This cover closes the cylinder of a small pneumatic gripper and lies between it and the robot's plate. From the robot face up, the 50 mm cylinder body starts at 4.5 mm with a 37 mm mouth, the piston lands at 7 mm with up to 691 N, and a fixed 7.96 mm tube with a 6 mm bore ends at 2.5 mm and must be sealed but free to float. On the face, three M4 bolts pass through at 22 mm radius (30°, 150°, 270°) and two 3 mm dowels enter at 21.5 mm (90°, 330°); two air passages come down 20 mm out toward 30°, 7.5 mm to each side, and need M3 ports; switch cables leave at 21.6 mm radius, at 170° and 250°. The body has six M2.5 threads at 21.5 mm radius, 20° to each side of 90°, 210° and 330°, and a hole for a 2 mm pin at 210° on the same circle. Air reaches 8 bar, and 600 covers are needed yearly.

At 8 bar the air pushes on a 37 mm circle less the 8 mm tube: 1,025 mm² × 0.8 = 820 N. Six M2.5 screws share it at 137 N each, with their heads sunk 2.7 mm so that the robot face stays flat.

The cover is turned from 7075-T6, drilled and notched on the mill, then hard anodised. A 36.92 mm spigot centres it in the mouth and carries a 1 mm O-ring; its end, at 7 mm, is the piston's stop. A blind hole for a 2 mm pin fixes the angle.

The tube's foot sits in an 8.15 mm seat with an O-ring groove, about 0.1 mm clear all round, so the cover doesn't pull the tube off its axis. Below the seat the hole narrows to 6.2 mm. Each M3 port has a 0.8 mm deep seat on the inner side for an O-ring across the joint. Two 5.3 mm notches let the cables out.

The model, in FreeCAD:

```python
"""Rear cover."""

from math import cos, radians, sin, tan

import FreeCAD as App
import Part
from FreeCAD import Vector

JAW_ANGLES = (90, 210, 330)
FLAT_ANGLES = (30, 150, 270)
EDGE, SMALL_EDGE = 0.3, 0.15
BARREL_D = 50
BASE_Z = 4.5
MOUNT_R = 22
MOUNT_CLEAR = 4.3
RIM_R = 21.5  # circle of the base screws, the pin and the dowel holes
DOWEL_ANGLES, DOWEL_D = (90, 330), 3  # H7 for ISO 2338 pins
PIN_ANGLE = 210
PIN_D = 2
PIN_SEAT = 3
PIN_RUN_OUT = 0.5
BASE_SCREW_ANGLES = [jaw + side for jaw in JAW_ANGLES for side in (-20, 20)]
BASE_SCREW_CLEAR = 2.9
BASE_HEAD_D, BASE_HEAD_DEPTH = 5, 2.7
SENSOR_ANGLES = (250, 170)
CABLE_NOTCH_R, CABLE_NOTCH_W, CABLE_NOTCH_SHIFT = 21.9, 5.3, 0.45
RELIEF_D = 37
O_GROOVE_W = 1.3
O_GROOVE_DEPTH = 0.8
SPIGOT_D, SPIGOT_Z, SPIGOT_SEAL_Z = 36.92, 7, 5.7
FOOT_Z, FOOT_SEAL_Z, FOOT_HOLE_D = 2.3, 4.5, 6.2
FOOT_SEAT_D = 8.15  # the tube's foot floats in its O-ring, clear of the anodised seat
PORT_SIDE = 30
PORT_ASIDES = (-7.5, 7.5)
PASSAGE_OUT = 20
REAR_PORT_D = 3
PORT_SEAT_D = 5.1
TUBE_SHANK_D = 7.96
DRILL_POINT = 140

UP, DOWN = Vector(0, 0, 1), Vector(0, 0, -1)


def polar(r, angle, z=0):
    return Vector(r * cos(radians(angle)), r * sin(radians(angle)), z)


def port_points(out, z):
    """A point at this height on the line of each air passage, this far from the axis toward 30 degrees."""
    return [polar(out, PORT_SIDE, z) + polar(aside, PORT_SIDE + 90) for aside in PORT_ASIDES]


def polygon_face(points):
    return Part.Face(Part.makePolygon(points + points[:1]))


def revolved(*corners):
    """A turned shape about z from its (radius, height) corners."""
    return polygon_face([Vector(r, 0, z) for r, z in corners]).revolve(Vector(0, 0, 0), UP, 360)


def point_length(d):
    return d / 2 / tan(radians(DRILL_POINT / 2))


def drilled(d, depth):
    """A blind hole down from z = 0, ending in the drill's point."""
    return revolved((0, 0), (d / 2, 0), (d / 2, -depth), (0, -depth - point_length(d)))


def lead_in(d, point, direction, width=EDGE):
    """The 45 degree chamfer at the mouth of a hole that runs from this point in this direction."""
    return Part.makeCone(d / 2 + width, d / 2 - width, 2 * width, point, direction)


def chamfered_slot(length, width, depth):
    """An oblong pocket down from z = 0, this long between its centres, with a broken upper edge."""
    x, y = -length / 2, width / 2
    side = [(y, -depth), (y, -SMALL_EDGE), (y + SMALL_EDGE, 0)]
    section = [Vector(x, a, z) for a, z in side] + [Vector(x, -a, z) for a, z in reversed(side)]
    middle = polygon_face(section).extrude(Vector(length, 0, 0))
    half_section = [Vector(x, 0, -depth)] + [Vector(x, a, z) for a, z in side] + [Vector(x, 0, 0)]
    end = polygon_face(half_section).revolve(Vector(x, 0, 0), UP, 180)
    other_end = end.rotated(Vector(0, 0, 0), UP, 180)
    return middle.fuse([end, other_end]).removeSplitter()


def cable_notch_places():
    """The inner ends of the rear cover's notches; the second is the mirror image of the first."""
    return [
        App.Placement(Vector(0, 0, 0), App.Rotation(UP, angle))
        * App.Placement(Vector(CABLE_NOTCH_R, side * CABLE_NOTCH_SHIFT, 0), App.Rotation())
        for angle, side in zip(SENSOR_ANGLES, (1, -1))
    ]


rim, spigot, seat = BARREL_D / 2, SPIGOT_D / 2, FOOT_SEAT_D / 2
outer, inner, half = RELIEF_D / 2 - O_GROOVE_DEPTH, TUBE_SHANK_D / 2 + O_GROOVE_DEPTH, O_GROOVE_W / 2
cover = revolved(
    (FOOT_HOLE_D / 2, 0), (rim - EDGE, 0), (rim, EDGE), (rim, BASE_Z - EDGE), (rim - EDGE, BASE_Z), (spigot, BASE_Z),
    (spigot, SPIGOT_SEAL_Z - half), (outer, SPIGOT_SEAL_Z - half), (outer, SPIGOT_SEAL_Z + half), (spigot, SPIGOT_SEAL_Z + half),
    (spigot, SPIGOT_Z - EDGE), (spigot - EDGE, SPIGOT_Z), (seat + EDGE, SPIGOT_Z), (seat, SPIGOT_Z - EDGE),
    (seat, FOOT_SEAL_Z + half), (inner, FOOT_SEAL_Z + half), (inner, FOOT_SEAL_Z - half), (seat, FOOT_SEAL_Z - half),
    (seat, FOOT_Z), (FOOT_HOLE_D / 2, FOOT_Z))

tools = []
notch = chamfered_slot(CABLE_NOTCH_W, CABLE_NOTCH_W, BASE_Z)
notch.translate(Vector(CABLE_NOTCH_W / 2, 0, BASE_Z))
for place in cable_notch_places():
    tools.append(notch.transformed(place.toMatrix()))
for angle in FLAT_ANGLES:
    tools.append(Part.makeCylinder(MOUNT_CLEAR / 2, BASE_Z, polar(MOUNT_R, angle)))
for angle in DOWEL_ANGLES:
    tools.append(Part.makeCylinder(DOWEL_D / 2, BASE_Z, polar(RIM_R, angle)))
for angle in BASE_SCREW_ANGLES:
    tools.append(Part.makeCylinder(BASE_SCREW_CLEAR / 2, BASE_Z, polar(RIM_R, angle)))
    tools.append(Part.makeCylinder(BASE_HEAD_D / 2, BASE_HEAD_DEPTH, polar(RIM_R, angle)))
for point in port_points(PASSAGE_OUT, BASE_Z):
    tools.append(Part.makeCylinder(REAR_PORT_D / 2, BASE_Z, point, DOWN))
    tools.append(Part.makeCylinder(PORT_SEAT_D / 2, O_GROOVE_DEPTH, point, DOWN))
pin = polar(RIM_R, PIN_ANGLE, BASE_Z)
tools.append(drilled(PIN_D, PIN_SEAT + PIN_RUN_OUT).translated(pin))
tools.append(lead_in(PIN_D, pin, DOWN))
for angle in DOWEL_ANGLES:
    tools.append(lead_in(DOWEL_D, polar(RIM_R, angle), UP))

for tool in tools:
    cover = cover.cut(tool)

result = cover.removeSplitter()
Part.show(result)
```
